The lower half of a drone's slide-in battery holds four lithium-polymer cells and must latch the pack in place; gloved staff release it with one thumb, with less than 20 N. From the pack's front face and the deck on which it slides, the cells, each 47 × 148 × 8.3 mm and stacked flat, lie from 10.5 to 158.5 mm. A protection board 1.6 mm thick stands 6 mm behind the front, its lower edge 2.7 mm up; its socket, with a nose of 13.4 × 5.8 mm, is centred 16.2 mm up and needs 0.3 mm of float. The upper half joins at 15.7 mm. Guides at the front are 52.2 mm apart. The deck ends at 154.6 mm, and behind 170.6 mm the hull is open below; a fixed catch stands at its edge, from 168.1 to 170.5 mm, with its top 19.1 mm below the deck. The whole pack weighs 575 g. Plan for 3,000 a year, more if spares sell.

Cells can burn, so the case is flame-retardant PC-ABS V0. It is injection moulded and ultrasonically welded to its upper half, with a small tongue along the joint to locate it. A pointed ridge along the top of that tongue, 0.4 mm high and 0.5 mm wide, melts in the weld; without it the halves wouldn't join soundly. The tongue is 0.5 mm high and its groove in the upper half 0.6 mm deep, which leaves the melt room, so that the halves can close.

At 52 mm wide it runs in the guides with 0.1 mm a side. Walls of 1.4 mm leave 49.2 mm for the 47 mm cells. One rib stands behind the protection board's lower edge and, with one in the upper half, takes the push of the plug; another stands behind the cells.

Where the hull is open below, the tray drops into a heel, and the latch is part of its floor: a tongue 16 mm wide and 1.3 mm thick, rooted near the tail. Its barb overlaps the catch by 1 mm. Thumb ribs underneath show where to press. At the middle rib, 8 mm from the root, about 15 N lifts the barb clear and strains the plastic by about 1.1%. Its life over many battery changes is to be tested. The mould's core reaches through the floor to form the latch, which saves a slide.

The model, in CadQuery:

```python
"""Battery tray, in the drone's coordinates: the pack's front face lies at y = -43, the deck at z = 2, and y runs toward the tail."""

import math
import cadquery as cq

SIDES = (1, -1)
DRAFT = 1
FLOOR = 2
BELLY_NOTCH_Y, CATCH = 128, (125, -17.1)  # the battery's heel lies behind this y, in the hull's opening; y and top of the catch
POWER_BOARD = (60, 54, 1.6)
POWER_Z = 12.5
PACK_HALF, PACK_WALL, PACK_SPLIT, PACK_STEP = 26, 1.4, 17.7, 0.6
PACK_FRONT, PACK_GUARD, PACK_BULKHEAD, PACK_END = -43, -34.7, 117, 149  # a rib behind the protection board, another behind the cells
HEEL_Y, HEEL_Z, TONGUE = BELLY_NOTCH_Y + 1, -16.8, (8, 119.5, 141.5)  # half width, tip and root of the latch
TONGUE_THICK = 1.3
WELD_RIDGE, MELT_ROOM = (0.5, 0.05, 0.4), 0.1  # the ridge's width at its foot and at its point, and its height; gap over the locating tongue in the lid's groove
THUMB_RIBS = (131, 133.5, 136)
PLUG = (15.8, 8.2)
PLUG_FLOAT = 0.3


def slope(degrees):
    return math.tan(math.radians(degrees))


def drafted(x, y, z0, z1, inset=0, draft=DRAFT):
    """A block over the spans x and y, narrowing from z0 to z1 by the draft."""
    width, length = x[1] - x[0], y[1] - y[0]
    end = inset + abs(z1 - z0) * slope(draft)
    return (
        cq.Workplane("XY", origin=(sum(x) / 2, sum(y) / 2, z0))
        .rect(width - 2 * inset, length - 2 * inset)
        .workplane(offset=z1 - z0)
        .rect(width - 2 * end, length - 2 * end)
        .loft(ruled=True)
    )


def rib(y, z, root, thick, draft=0.6):
    """A rib across the tray whose free edge lies at z, and which thickens toward its root at that height."""
    return drafted((-PACK_HALF + 1, PACK_HALF - 1), (y - thick / 2, y + thick / 2), z, root, draft=-draft)


PLUG_Z = POWER_Z + POWER_BOARD[2] + PLUG[1] / 2


def pack_plan(z, inset):
    return (
        cq.Sketch()
        .rect(2 * (PACK_HALF - inset), PACK_END - PACK_FRONT - 2 * inset)
        .vertices()
        .fillet(5 - inset)
        .moved(cq.Location(cq.Vector(0, (PACK_FRONT + PACK_END) / 2, z)))
    )


def pack_prism(z0, z1, inset0, inset1=None):
    """A solid on the pack's plan from z0 to z1, with the inset that it has at each."""
    if inset1 is None:
        inset1 = inset0 + abs(z1 - z0) * slope(0.7)
    return cq.Workplane("XY").placeSketch(pack_plan(z0, inset0), pack_plan(z1, inset1)).loft(ruled=True)


def pack_body(wall=0):
    """The tray's outside, less a wall. Its tail slopes, and it has a heel that fills the hull's opening."""
    body = pack_prism(PACK_SPLIT + bool(wall), HEEL_Z + wall, wall)
    shift = wall * math.hypot(8.8, 60) / 60
    tail = (
        cq.Workplane("YZ")
        .polyline([(-60, -30), (PACK_END - 7 - shift, -30), (PACK_END + 1.8 - shift, 30), (-60, 30)])
        .close()
        .extrude(40, both=True)
    )
    return body.intersect(tail).cut(drafted((-40, 40), (-60, HEEL_Y + 0.3), -20, FLOOR + wall, -wall))


def socket_window():
    width, height = (size - 2.4 + 2 * PLUG_FLOAT for size in PLUG)
    return cq.Workplane("XY", origin=(0, PACK_FRONT - 1, PLUG_Z)).box(width, 5, height, centered=(True, False, True))


def latch_window():
    return drafted((-TONGUE[0] - 2, TONGUE[0] + 2), (TONGUE[1] - 1.2, HEEL_Y + 4), FLOOR + 2, HEEL_Z + TONGUE_THICK)


def weld_ridge():
    """A pointed ridge along the top of the locating tongue, which melts in the weld."""
    foot, point, height = WELD_RIDGE
    z, middle = PACK_SPLIT + PACK_STEP - MELT_ROOM, 0.75 * PACK_WALL
    outside, inside = (pack_prism(z, z + height, middle - s * foot / 2, middle - s * point / 2) for s in SIDES)
    return outside.cut(inside)


half, tip, root = TONGUE
tray = (
    pack_body()
    .union(pack_prism(PACK_SPLIT - 1, PACK_SPLIT + PACK_STEP - MELT_ROOM, PACK_WALL / 2 - 0.07))  # a tongue locates the lid for welding
    .union(weld_ridge())
    .cut(pack_body(PACK_WALL))
    .cut(latch_window())
    .cut(socket_window())
    .union(rib(PACK_BULKHEAD, PACK_SPLIT - 1, FLOOR + 0.5, 1.3))
    .union(rib(PACK_GUARD, 6.6, FLOOR + 0.5, 1.3))
)

# the latch: a tongue in the heel's floor, pressed up by the thumb
slots = (
    cq.Workplane("XY", origin=(0, HEEL_Y - 1, HEEL_Z - 1))
    .pushPoints([(s * (half + 0.6), 0) for s in SIDES])
    .box(1.2, root - HEEL_Y + 1, 3, centered=(True, False, False))
)
top = HEEL_Z + TONGUE_THICK
relief = cq.Workplane("XY", origin=(0, HEEL_Y - 1, top)).box(2 * half + 1, root - HEEL_Y + 1, 1, centered=(True, False, False))
barb = [(tip, top), (tip, HEEL_Z + 0.3), (CATCH[0] - 1.5, HEEL_Z - 1.3), (CATCH[0] - 0.4, HEEL_Z - 1.3), (CATCH[0] - 0.4, HEEL_Z), (HEEL_Y + 2, HEEL_Z), (HEEL_Y + 2, top)]
tray = tray.cut(slots).cut(relief).union(cq.Workplane("YZ").polyline(barb).close().extrude(half, both=True))
for y in THUMB_RIBS:
    tray = tray.union(drafted((-half + 1, half - 1), (y - 0.9, y + 0.9), HEEL_Z + 0.2, HEEL_Z - 0.6, draft=25))

result = tray
```
